- Encloses a 220 V, 1,800 W brushed motor on a wet saw and keeps its live parts from the hand.
- Datum: the gear case's face, on the motor axis; w runs away from the case, in mm.
- Case: register bore 80, 3.5 deep; M5 threads on radius 49 at 110°, 180° and 322°.
- A handle rests at w = 20 on the first two of these fixings.
- Fan: 75 across, w = 0 to 12; it draws air from the rear.
- Stator: 74.2 across, 58 over its flats, w = 38.5 to 83.5. Two 4.8 x 60 tapping screws, 32 above and below the axis, enter from the case side.
- Brush holders: 12 across, level, at w = 131.
- Field lead: 4 thick, in a rubber sleeve 6.4 across; it comes down from the handle at w = 35, 9 to the 0° side of the axis.
- Rear bearing: in a rubber boot 26 x 8, from w = 142.
- Workpieces pass 44.6 below the axis.
- 2,000 a year.

Stator, armature and rear bearing go in from the gear case's side, so the housing is a deep cup, injection-moulded along its axis. PA6-GF30 V0 insulates, resists flame and stays stiff when warm. Walls are about 3 mm.

The barrel's draft is put to use. Its bore narrows by 1° from 77.5 to 74.4 mm, so the stator slides in freely and is centred only where it seats. There it stops on two pads, clear of the rounded corner. The fan runs 1 mm clear of the wall.

The stator's screws end in blind bosses, 16.5 mm deep, so no live metal comes through. Air enters by slots in the rear wall and passes the stator's flats.

A 79.8 mm lip centres the housing on the case. Three lugs, 20 mm high, take the screws, and the handle rests on two of them. The brush holes and one for the field lead lie across the mould's opening, so they are drilled afterwards.

The part in CadQuery (millimetres):

```python
"""Motor housing."""

from math import cos, radians, sin
import cadquery as cq

BOTH = (-1, 1)
CLEAR = {3: 3.4, 4: 4.5, 5: 5.5, 6: 6.6, 8: 9, 10: 11, 12: 13}
LUGS = [(49 * cos(radians(a)), 49 * sin(radians(a))) for a in (110, 180, 322)]
LUG_H, REGISTER_D, REGISTER_H = 20, 80, 3
STEP_Z = 85
BRUSH_Z = 131
REAR_BEARING_Z = 142
HOUSING_L = 155
HOUSING_WALL = 3
COVE_R, ROOT_R = HOUSING_WALL / 2, 0.8  # inside corners of the housing: between walls, and at the roots of ribs
STACK_END, STACK_PAD = STEP_Z - COVE_R, (-9, 9, 26, 42)  # the stator seats on two pads, clear of the shoulder's cove
BRUSH_WALL, BOOT_BOSS_D, BOOT_SEAT_R = (17.4, 20), 31, 12.8
FIELD_SCREW, BRUSH_D, LEAD_HOLE_D, LEAD_U = 32, 12, 6, 9
FIELD_BOSS_D, FIELD_PILOT, FIELD_PILOT_DEPTH = 9.6, 4, 16.5  # the stator's screws end in blind bosses, inside the insulation
HANDLE_H = 15

FIELD_SCREWS = [(0, side * FIELD_SCREW) for side in BOTH]


def oblong(x0, x1, y0, y1, radius):
    return (
        cq.Sketch()
        .push([((x0 + x1) / 2, (y0 + y1) / 2)])
        .rect(x1 - x0, y1 - y0)
        .reset()
        .vertices()
        .fillet(radius)
    )


def level(z):
    return cq.Workplane("XY", origin=(0, 0, z))


def turned(section):
    return cq.Workplane("XZ").polyline(section).close().revolve(360, (0, 0, 0), (0, 1, 0))


def tail_section(inset):
    return (
        cq.Sketch()
        .circle(39 - inset)
        .rect(90, 53 - 2 * inset, mode="i")
        .clean()
        .vertices(">Y or <Y")
        .fillet(14 - inset)
    )


def housing_room():
    back = HOUSING_L - HOUSING_WALL
    room = (
        level(STEP_Z)
        .placeSketch(tail_section(HOUSING_WALL))
        .extrude(back - STEP_Z, taper=2)
        .edges(">Z")
        .fillet(4)
    )

    # walls that carry the brush holders
    inner, outer = BRUSH_WALL
    for side in BOTH:
        room = room.cut(
            level(back)
            .center(side * (inner + outer) / 2, 0)
            .rect(outer - inner, 60)
            .extrude(BRUSH_Z - 10 - back, taper=0.7)
        )
    room = (
        room.edges()
        .filter(lambda e: e.Center().z > BRUSH_Z and all(inner - 0.1 < abs(v.X) < outer + 0.1 for v in e.Vertices()))
        .fillet(ROOT_R)
    )

    room = room.cut(level(back).circle(BOOT_BOSS_D / 2).extrude(REAR_BEARING_Z - 1 - back, taper=1))
    room = room.edges(cq.selectors.BoxSelector((-1, -1, back - 0.1), (1, 1, back + 0.1))).fillet(ROOT_R)

    # bearing 608 in its rubber boot, whose rim stops in the cove
    boot = turned([(0, REAR_BEARING_Z - 1), (13.5, REAR_BEARING_Z - 1), (BOOT_SEAT_R, REAR_BEARING_Z), (BOOT_SEAT_R, back), (0, back)])
    room = room.union(boot.edges(">Z").fillet(2.5))

    barrel = (
        level(-REGISTER_H)
        .circle(77.5 / 2)
        .extrude(STEP_Z + REGISTER_H, taper=1)
        .edges(">Z")
        .fillet(COVE_R)
    )
    pad = level(STEP_Z).placeSketch(oblong(*STACK_PAD, 2)).extrude(-COVE_R, taper=20)
    barrel = barrel.cut(pad).cut(pad.rotate((0, 0, 0), (0, 0, 1), 180))
    room = room.union(barrel)

    room = room.union(
        level(STACK_END).pushPoints(FIELD_SCREWS).circle(FIELD_PILOT / 2).extrude(FIELD_PILOT_DEPTH + COVE_R, taper=0.6)
    )

    grille = [(21, 31, v - 1.8, v + 1.8) for v in (3, 9)] + [(u - 1.8, u + 1.8, start, 20.5) for u, start in ((2.8, 16), (8.4, 15), (14, 11))]
    draft = 0.2
    for u0, u1, v0, v1 in grille:
        slot = (
            level(back - 4)
            .placeSketch(
                oblong(u0, u1, v0, v1, 1),
                oblong(u0 + draft, u1 - draft, v0 + draft, v1 - draft, 1 - draft).moved(
                    cq.Location(cq.Vector(0, 0, HOUSING_L - back + 4))
                ),
            )
            .loft()
        )
        room = room.union(slot.mirror("YZ", union=True).mirror("XZ", union=True))
    return room


def housing_moulding():
    part = (
        level(STEP_Z)
        .placeSketch(tail_section(0))
        .extrude(HOUSING_L - STEP_Z, taper=2)
        .edges(">Z")
        .fillet(7)
    )
    lip = REGISTER_D / 2 - 0.1
    body = turned([(0, -REGISTER_H), (lip - 0.3, -REGISTER_H), (lip, 0.6 - REGISTER_H), (lip, 0), (42.6, 0), (42.2, LUG_H), (41.3, LUG_H),
                   (40.3, STEP_Z + HOUSING_WALL), (0, STEP_Z + HOUSING_WALL)])
    part = part.union(body.edges(">Z").fillet(1))

    part = part.union(level(0).pushPoints(LUGS).circle(11.5 / 2).extrude(LUG_H, taper=1))
    for x, y in LUGS:
        web = cq.Workplane(cq.Plane(origin=(0, 0, 0), xDir=(x, y, 0), normal=(0, 0, 1)))
        part = part.union(web.center(43, 0).rect(4, 4).extrude(LUG_H, taper=1))
    part = part.cut(level(LUG_H).pushPoints(LUGS).circle((CLEAR[5] + 0.5) / 2).extrude(-LUG_H, taper=0.7))

    shoulder = STEP_Z + HOUSING_WALL
    part = part.union(level(shoulder).pushPoints(FIELD_SCREWS).circle(FIELD_BOSS_D / 2).extrude(FIELD_PILOT_DEPTH, taper=0.6))
    part = part.union(level(shoulder).rect(HOUSING_WALL, 2 * FIELD_SCREW).extrude(FIELD_PILOT_DEPTH, taper=0.6))
    return part.cut(housing_room())


brush_hole = cq.Workplane("YZ", origin=(0, 0, BRUSH_Z)).circle(BRUSH_D / 2).extrude(100, both=True)
lead_hole = cq.Workplane("XZ", origin=(LEAD_U, 40, LUG_H + HANDLE_H)).circle(LEAD_HOLE_D / 2).extrude(5, both=True)

result = housing_moulding().cut(brush_hole).cut(lead_hole)
```
